This piece passes the stroke of a small air gripper's piston rod to two jaw levers; 500 are made a year. Measured from the rod's axis at the height of the roller centres, it carries a roller at 5 mm to each side, 4.97 mm across and 4 mm long, on a loose 3 mm pin 10 mm long, and lets in a lever 4 mm thick over each roller. The 4.97 mm rod comes from below and ends at −1.3 mm, and a screw with a 3.17 mm shank clamps from above with its head at +4 mm. It slides in a slot 10.5 mm wide that must keep it from turning, under a ceiling at +6.9 mm with 2.7 mm corner radii and above a plate at −4.8 mm, moving 2.3 mm up and 0.5 mm down; one roller alone may take 74 N.

With 10.5 mm between the cheeks, a head 10.3 mm thick cannot turn, and the cheeks also keep the loose pins in. No clips are needed.

A 4.4 mm gap at each end takes roller and lever. The web left between them is 4.4 mm, which clears the rollers by 0.3 mm. The pin holes are reamed to 3.03 mm, a slip fit that puts no hoop stress in the eyes, which are only 1.3 mm thick round the hole.

The rod's end sits 1.5 mm deep in a 5 mm socket. That is wider than the web, so the socket breaks into both gaps, and the fitted screw helps to keep the head central. Above the eyes the head narrows to 7 mm, to pass the rounded corners under the ceiling.

The web leaves 0.6 mm beside the screw's bore, so I choose tempered 42CrMo4. Both pin holes are reamed in one set-up.

The model, in build123d:

```python
"""Drive head. A fork at each end for a roller and the jaw's lever, and a socket below for the rod."""

from build123d import *

LEAD = 0.3  # lead-in chamfer
BREAK = 0.2  # small edge break
RUNNING_PLAY = 0.03  # added to the pin holes
SLOT_W = 10.5
ROD_D = 5
DOWEL_D = 3
DOWEL_HOLE = DOWEL_D + RUNNING_PLAY  # reamed to a slip fit, which leaves no hoop stress in the thin eyes
ROLLER_X = 5
HEAD_PLAY, HEAD_GAP, HEAD_WEB = 0.2, 4.4, 4.4  # the cheeks keep the head from turning and shut its pins in
HEAD_R, HEAD_TOP, HEAD_SLOPE = 2.8, 4, 25  # measured from the pins
CREST_T, HEAD_EDGE = 7, 0.5  # the narrow top and the lead-in clear the corners under the ceiling
ROD_SOCKET_L = 1.5  # the rod's end centres the head
HEAD_BORE = 3.2
HEAD_T, HEAD_H = SLOT_W - HEAD_PLAY, HEAD_R + HEAD_TOP
UPSIDE_DOWN = Rotation(180, 0, 0)


def chamfered_hole(diameter, depth, edge=LEAD):
    """A hole with a lead-in at the current locations."""
    CounterSinkHole(diameter / 2, diameter / 2 + edge, depth, counter_sink_angle=90)


def head_outline():
    with BuildSketch() as outline:
        with BuildLine():
            end = CenterArc((ROLLER_X, 0), HEAD_R, -90, 180 - HEAD_SLOPE)
            crest = PolarLine(end @ 1, HEAD_TOP - (end @ 1).Y, 180 - HEAD_SLOPE, length_mode=LengthMode.VERTICAL)
            Line((0, -HEAD_R), end @ 0)
            Line(crest @ 1, (0, HEAD_TOP))
            mirror(about=Plane.YZ)
        make_face()
    return outline.sketch


def head_side_outline():
    """What has the head's full thickness: all below the crest."""
    with BuildSketch() as outline:
        SlotCenterToCenter(2 * ROLLER_X, 2 * HEAD_R)
    return outline.sketch


with BuildPart() as head:
    extrude(Plane.XZ * head_side_outline(), HEAD_T / 2, both=True)
    faces = head.faces().sort_by(Axis.Y)
    chamfer(faces[0].edges() + faces[-1].edges(), HEAD_EDGE)
    extrude(Plane.XZ * head_outline(), CREST_T / 2, both=True)
    with GridLocations(HEAD_WEB + 2 * ROLLER_X, 0, 2, 1):
        Box(2 * ROLLER_X, HEAD_GAP, 2 * HEAD_H, mode=Mode.SUBTRACT)
    with Locations(Plane.XZ.offset(HEAD_T / 2)), GridLocations(2 * ROLLER_X, 0, 2, 1):
        chamfered_hole(DOWEL_HOLE, HEAD_T)
    with Locations((0, 0, HEAD_TOP)):
        chamfered_hole(HEAD_BORE, HEAD_H, BREAK)
    with Locations((0, 0, -HEAD_R)), Locations(UPSIDE_DOWN):
        chamfered_hole(ROD_D, ROD_SOCKET_L)

result = head.part
```
